- Job: side beam in the upper tier of a bench robot's frame. It carries a belt-driven linear module on its top.
- Datum: front end, centreline, top face.
- Module: flat back, 45 mm wide, centred on top. It has M5 threads 12 mm either side of the centreline at 181, 293, 405, 517 and 629 mm, lying 2.5 to 6.5 mm above the top face. They are tightened to 4 N m.
- Cross members, 66 wide x 45 high, butt against the inner side at both ends. Their outer faces stand 810 mm apart, and all tops are flush.
- Three posts, 66 x 45 mm, stand below at 83, 405 and 727 mm.
- All these joints use corner brackets with M8 slot nuts, which need slots with an 8.2 mm mouth, 21 mm wide and 15 mm deep.
- Outer side, on the right-hand beam only: a cable tray and a connector panel, screwed to M8 slot nuts at 160, 415, 670, 755 and 785 mm, at mid-height.
- Both ends: a plastic cap with two pegs, pressed into 6.8 mm holes at mid-height, 12 mm either side of the centreline.
- Load: 200 N of weight, 450 N more up or down if the tool jams, 135 N lengthwise.
- Dry indoor use; 400 a year.

Slot nuts are needed on several faces, so this is a length of T-slot extrusion, 6063-T6, sawn at 810 mm and anodised. Its section is 66 x 45 mm, like the members that meet it. Two slots in each wide face lie 12 mm off the middle, in line with the module's threads.

The module covers the top, so its ten screws come from below. Each hole is 5.5 mm with a 15 mm counterbore, 26.5 mm deep. That depth matters: a 6.8 mm core hole runs along the bar up to 25.9 mm from the bottom, and the top slot's floor lies at 30 mm. The head therefore sits on 3.5 mm of solid web. At 4 N m an M5 pulls about 4 kN, and 4,000 / (π x 8.5 x 3.5) = 43 MPa of shear.

An M5x25 then reaches 6.5 mm above the top, the full depth of the thread. The pair at 405 mm lies over a post, so the module is screwed on before the bar is set down.

The model, in build123d:

```python
"""Upper side. The origin is the middle of the front end's section, 22.5 below the top face; x runs across, y up and z to the rear."""

from build123d import *

CLEAR = {3: 3.4, 4: 4.5, 5: 5.5, 8: 9}
FRAME_D = 810
BAR_W, BAR_H, BAR_R, BAR_WALL = 66, 45, 2, 1.6
SLOT_OFF = 12  # pairs of slots lie this far from the middle, in frame and modules alike
SLOT_MOUTH, SLOT_LIP, SLOT_W, SLOT_DEPTH = 8.2, 2.5, 21, 15  # slot 8, for M8 slot nuts
CORE_D = 6.8
FIXING_Y = [FRAME_D / 2 + 112 * k for k in range(-2, 3)]
FIXING_BORE, FIXING_DEPTH = 15, 26.5
DOWN = (Align.CENTER, Align.CENTER, Align.MAX)
Y = Vector(0, 1, 0)


def facing(point, way, across=None):
    """The place at point whose z points along way."""
    return Plane(point, x_dir=across, z_dir=way).location


def both(width):
    return -width / 2, width / 2


def drilled(points, way, d, depth):
    """Holes into a face that looks along way."""
    with Locations(*(facing(p, way) for p in points)):
        Cylinder(d / 2, depth, align=DOWN, mode=Mode.SUBTRACT)


def outline(corners):
    """A face through corners (x, y) or (x, y, radius)."""
    area = sum(a[0] * b[1] - a[1] * b[0] for a, b in zip(corners, corners[1:] + corners[:1]))
    with BuildSketch() as sketch:
        Polygon(*(c[:2] for c in corners[:: 1 if area > 0 else -1]), align=None)
        for x, y, *radius in corners:
            if any(radius):
                fillet(sketch.vertices().sort_by_distance((x, y, 0))[0], radius[0])
    return sketch.sketch


def symmetric(half):
    return half + [(-x, *rest) for x, *rest in reversed(half)]


def t_slot(mouth, lip, width, depth, taper=0.0):
    """A slot that opens toward +y at the origin."""
    floor = [(width / 2, taper - depth, 0.5), (width / 2 - taper, -depth, 0.5)] if taper else [(width / 2, -depth, 0.4)]
    return outline(symmetric([(mouth / 2, 1), (mouth / 2, -lip), (width / 2, -lip), *floor]))


def frame_section():
    slot = t_slot(SLOT_MOUTH, SLOT_LIP, SLOT_W, SLOT_DEPTH, SLOT_W / 4)
    left, low = SLOT_OFF + SLOT_W / 2 + BAR_WALL, SLOT_W / 2 + BAR_WALL
    right, high = BAR_W / 2 - BAR_WALL, BAR_H / 2 - BAR_WALL
    with BuildSketch() as section:
        RectangleRounded(BAR_W, BAR_H, BAR_R)
        with PolarLocations(0, 2):
            with Locations((-SLOT_OFF, BAR_H / 2), (SLOT_OFF, BAR_H / 2), Location((BAR_W / 2, 0), -90)):
                add(slot, mode=Mode.SUBTRACT)
        with GridLocations(left + right, low + high, 2, 2):
            RectangleRounded(right - left, high - low, 1, mode=Mode.SUBTRACT)
        with GridLocations(2 * SLOT_OFF, 0, 2, 1):
            Circle(CORE_D / 2, mode=Mode.SUBTRACT)
        add(outline([(0, 12, 1), (-6.5, 5.5, 1), (-6.5, -5.5, 1), (0, -12, 1), (6.5, -5.5, 1), (6.5, 5.5, 1)]), mode=Mode.SUBTRACT)
    return section.sketch


fixings = [(x, -BAR_H / 2, z) for x in both(2 * SLOT_OFF) for z in FIXING_Y]
with BuildPart() as part:
    extrude(frame_section(), FRAME_D)
    drilled(fixings, -Y, CLEAR[5], BAR_H)
    drilled(fixings, -Y, FIXING_BORE, FIXING_DEPTH)

result = part.part
```
